A drone carries three flat batteries in bays between two horizontal plates 54 mm apart, and each bay needs a stop at its inner end, nine a year in all. Measured from the stop's mid-plane on the bay's centre-line, the battery's end stands 1.2 mm outboard; it is 70 mm wide, 50 mm high and weighs 0.95 kg, and a hard landing can drive it inward at 5 g, or 47 N. Each plate is 3 mm thick and has a slot across the bay at that mid-plane, 2.3 mm wide and 14.6 mm long over its round ends; in one bay the lower slot is open toward the battery, whose leads run down beside the stop from 19.5 mm out on either side.

The wall only has to stop a battery, so I rout it from 2 mm phenolic laminate, which also insulates if a lead chafes on it. It is 54 mm high to fill the gap and 38 mm wide, which leaves 0.5 mm on each side before the leads.

One tab at top and bottom, 12 mm wide, enters the plates' slots. Over the tabs the wall measures 59.7 mm, so each ends 0.15 mm inside the plate's outer face. The open slot does no harm under load, because the battery pushes toward its closed side. With the battery out, though, that slot can't keep the wall's foot from swinging into the bay, so I glue each wall to the lower plate.

With 47 N spread over the height, the bending moment is 47 x 54 / 8 = 317 N mm. On 38 x 2² / 6 = 25 mm³ that makes 13 MPa, which is low for this laminate.

A round cutter can't leave a sharp inner corner, so a 2.3 mm relief at each tab's root lets the shoulders sit flat on the plates.

The part in build123d (millimetres):

```python
"""End wall, drawn lying flat about its centre: x runs across the bay, y up and z toward the battery."""

from build123d import *

PLATE_T, THIN_T = 3, 2
HUB_GAP = 54
HUB_OUT = HUB_GAP / 2 + PLATE_T
END_WALL_TABS = (0,)
TAB_L = 12
TAB_PLAY = 0.3
END_WALL_W = 38


def corners(length, width, x=0):
    return [(x + i * length / 2, j * width / 2) for i in (-1, 1) for j in (1, -1)]


def holes(points, d):
    with Locations(*points):
        Circle(d / 2, mode=Mode.SUBTRACT)


def tabbed_wall(start, end, tabs):
    """A wall between the hub plates, with a relief for the cutter at each tab's root."""
    relief = (THIN_T + TAB_PLAY) / 2
    with BuildSketch() as wall:
        with Locations(((start + end) / 2, 0)):
            Rectangle(end - start, HUB_GAP)
        with Locations(*[(x, 0) for x in tabs]):
            Rectangle(TAB_L, 2 * HUB_OUT - TAB_PLAY)
            holes(corners(TAB_L + 2 * relief, HUB_GAP), 2 * relief)
    return wall.sketch


with BuildPart() as wall:
    with BuildSketch():
        add(tabbed_wall(-END_WALL_W / 2, END_WALL_W / 2, END_WALL_TABS))
    extrude(amount=THIN_T / 2, both=True)

result = wall.part
```
